- Holds up the tail of a soft canopy on a small racing drone.
- Foot: stands on a flat plate, z = 0. An M2 screw comes up through the plate and reaches 4 mm above it.
- Head: the canopy's tail rests at z 25, with a shallow round pocket 4.5 mm across that drops over the post. An M2 screw comes down and reaches 4.5 mm below z 25.
- A capacitor's can ends 6 mm ahead of the post's axis.
- Worst load: 20 N sideways at the head, when the craft hits a wall nose first.
- The canopy comes off often for repairs.
- 2,000 a year; keep it light.

The canopy's pocket leads to a 4 mm round post, with 0.25 mm of play all round and 4 mm left to the capacitor. The check is bending at the foot, where the thread hollows the section. There 20 N x 25 mm = 500 N mm over 5.9 mm³ gives 85 MPa. 6061-T6 yields at about 275, so steel would only add weight: the aluminium post is about 0.7 g.

Bright bar already has the right diameter, so it is knurled while still solid and sawn, then faced to 25 mm, drilled and tapped at each end in a collet. Both threads are 5.5 mm deep, which clears the longer screw by 1 mm, and the drill runs to 7 mm to give the tap room. That leaves 11 mm solid in the middle. A 0.3 mm chamfer at each end helps the canopy find its place.

Undoing the canopy's screw can turn the post with it, and so loosen it from the plate. Pliers would slip on a smooth bar, so a fine straight knurl over its middle 23 mm, 25 grooves at a pitch of 0.5 mm, lets them hold it; 1 mm is left plain at each end for the canopy's pocket and the plate. Where the knurl starts, 1 mm above the foot, its grooves, 0.2 mm deep, leave 4.14 mm³: 20 N x 24 mm = 480 N mm then gives 116 MPa, still well below yield.

CAD program (build123d, mm):

```python
"""Post."""

from build123d import *

UP = (Align.CENTER, Align.CENTER, Align.MIN)
M2 = 2
M2_PITCH = 0.4
POST_D = 4
POST_L = 25
POST_CHAMFER = 0.3
POST_PLAIN = 1  # at each end, with the knurl between
KNURL_GROOVES, KNURL_DEEP = 25, 0.2
POST_THREAD, POST_DRILLED = 5.5, 7

with BuildPart() as post:
    Cylinder(POST_D / 2, POST_L, align=UP)
    chamfer(post.edges().filter_by(GeomType.CIRCLE), POST_CHAMFER)
    with BuildSketch(Plane.XY.offset(POST_PLAIN)):  # straight knurl, for pliers
        with PolarLocations(POST_D / 2, KNURL_GROOVES):
            RegularPolygon(KNURL_DEEP, 4)  # one corner points inward
    extrude(amount=POST_L - 2 * POST_PLAIN, mode=Mode.SUBTRACT)
    with Locations(Plane.XY.offset(POST_L), -Plane.XY):
        Hole(M2 / 2, POST_THREAD)
        Hole((M2 - M2_PITCH) / 2, POST_DRILLED)

result = post.part
```
